Closing a robot's head from below is this part's job; 50 are made a year for indoor use. The datum is where the pan and nod axes cross. On top of this part, at -4.5 mm, sits a dome with an oval rim of 294 x 250 mm and a 3 mm wall, held by four screws that enter its skin at a height of 4 mm, at (±133, 53) and (±50, 117), behind the datum. A head plate at +18 mm has 3.4 mm holes at (±88, -18) and (±45, 58), front negative. The neck is a ball of 60 mm radius about the datum. The body's deck lies 41 mm below the datum in the middle, 54 mm at the front and about 46 mm under the head's rear edge. The head pans 45° each way and nods from 10° up to 14° down, and 12 mm must stay free over the deck. A hand presses on the crown with 100 N.

Depth is what the deck does not allow. I keep the bowl shallow: its underside is only 15.6 mm below the datum, and its edge sweeps up to the rim. At 14° down the chin's lower edge sinks to about 40 mm, which leaves some 14 mm vertically over the deck's front. At 10° up the rear edge sinks to about 33 mm, which leaves just over 12 mm there.

Round the neck the opening is part of a sphere of 61.5 mm radius. The gap to the ball is thus 1.5 mm in every pose, too narrow for a finger; a raised ring stiffens this edge.

It is sintered in PA12 with a wall of about 3 mm, then sprayed white. Four 9 mm posts rise to the head plate. A press on the crown pulls mostly on the front two, with about 38 N on each screw, in pilot holes 10 mm deep. A lip runs inside the dome's rim to align the two, and four lugs at the sides and rear take the dome's screws, away from the face. The lip runs on down the inside of the wall to -8 mm, at its full 2 mm. If it began at the wall's upper edge, it would hang there by a web only 0.3 mm wide, and would break off as the dome goes on.

CAD program (build123d, mm):

```python
"""Head bowl."""

import math
from build123d import *

CUT, KEEP = Mode.SUBTRACT, Mode.INTERSECT
PILOT = 2.3
WALL = 3
NECK_BALL_R = 60
NECK_BALL_GAP = 1.5
HEAD_HALF = 147
HEAD_DEEP = 125
HEAD_SEAM = -5
HEAD_BOTTOM = -16  # a shallow chin, which leaves a finger's gap over the deck
BOWL_SWEEP = 32  # half axis of its edge's curve, which stops at 75 degrees, 24 mm inside the rim
YOKE_TOP = 18
BOWL_POSTS = [(-88, -18), (88, -18), (-45, 58), (45, 58)]
DOME_SCREWS = (-160, -115, 115, 160)
DOME_SCREW_Z = 4
DOME_LUG = (6, 19)


def polar(r, *angles):
    return [(r * math.cos(math.radians(a)), r * math.sin(math.radians(a))) for a in angles]


def dots(plane, points, d):
    with BuildSketch(plane) as sketch:
        with Locations(*points):
            Circle(d / 2)
    return sketch.sketch


def links(plane, pairs, wide):
    with BuildSketch(plane) as sketch:
        for a, b in pairs:
            SlotCenterPoint(((a[0] + b[0]) / 2, (a[1] + b[1]) / 2), b, wide)
    return sketch.sketch


def profile(plane, corners):
    """A polygon; a corner's third number is its radius."""
    with BuildSketch(plane) as sketch:
        Polygon(*[c[:2] for c in corners], align=None)
        for c in corners:
            if len(c) > 2:
                fillet(sketch.vertices().sort_by_distance((c[0], c[1], 0))[0], c[2])
    return sketch.sketch


def dome_screw_frame(angle):
    """On the dome's skin, y up, z into the head."""
    (v, u), = polar(1, angle)
    inward = Vector(-u / HEAD_HALF, v / HEAD_DEEP)
    return Plane((HEAD_HALF * u, -HEAD_DEEP * v, DOME_SCREW_Z), x_dir=Vector(0, 0, 1).cross(inward), z_dir=inward)


def dish(rows):
    """A loft through (z, how far inside the head's widest outline)."""
    with BuildPart() as part:
        for z, less in rows:
            with BuildSketch(Plane.XY.offset(z)):
                Ellipse(HEAD_DEEP - less, HEAD_HALF - less, rotation=90)
        loft()
    return part.part


def underside(wall=0, last=0):
    """The bowl, so far under its skin; at every pan and nod a finger's 12 mm stay free between it and the deck."""
    return dish([(HEAD_SEAM - down * (HEAD_SEAM - HEAD_BOTTOM - wall), BOWL_SWEEP - out * (BOWL_SWEEP - 1.3 * wall))
                 for out, down in polar(1, 75, 60, 45, 30, 15, last)])


floor, (near, far) = Plane.XY.offset(HEAD_BOTTOM + 1), DOME_LUG
with BuildPart() as room:
    add(underside(WALL / 2))
    extrude(room.faces().sort_by(Axis.Z)[-1], YOKE_TOP - HEAD_SEAM + 1)
with BuildPart() as inside:  # posts, ribs, lugs for the dome and a rim round the neck
    extrude(dots(Plane.XY.offset(HEAD_BOTTOM), BOWL_POSTS, 9), YOKE_TOP - HEAD_BOTTOM)
    extrude(links(floor, [((x, y), (1.5 * x, 1.5 * y)) for x, y in BOWL_POSTS], 2), 9)
    extrude(dots(floor, [(0, 0)], 2 * (NECK_BALL_R + WALL)), 4)
    for frame in map(dome_screw_frame, DOME_SCREWS):
        side = Plane(frame.origin, x_dir=frame.z_dir, z_dir=-frame.x_dir)
        extrude(profile(side, [(near, HEAD_BOTTOM - DOME_SCREW_Z), (far, HEAD_BOTTOM - DOME_SCREW_Z), (far, 5), (near + 1, 5), (near, 4)]), 4.5, both=True)
    add(room.part, mode=KEEP)
with BuildPart() as lip:  # inside the dome; its foot runs down into the wall
    add(dish([(HEAD_SEAM - 3, WALL + 0.6), (HEAD_SEAM + 4, WALL + 0.6)]))
    add(dish([(HEAD_SEAM - 4, WALL + 2.6), (HEAD_SEAM + 5, WALL + 2.6)]), mode=CUT)
with BuildPart() as bowl:
    add(underside())
    add(underside(WALL, -3), mode=CUT)
    add(lip.part)  # after the hollow, which would cut its foot away
    add(inside.part)
    Sphere(NECK_BALL_R + NECK_BALL_GAP, mode=CUT)
    extrude(dots(Plane.XY.offset(YOKE_TOP), BOWL_POSTS, PILOT), -10, mode=CUT)
    for frame in map(dome_screw_frame, DOME_SCREWS):
        extrude(dots(frame.offset(near), [(0, 0)], PILOT), far - near - 2, mode=CUT)

result = bowl.part
```
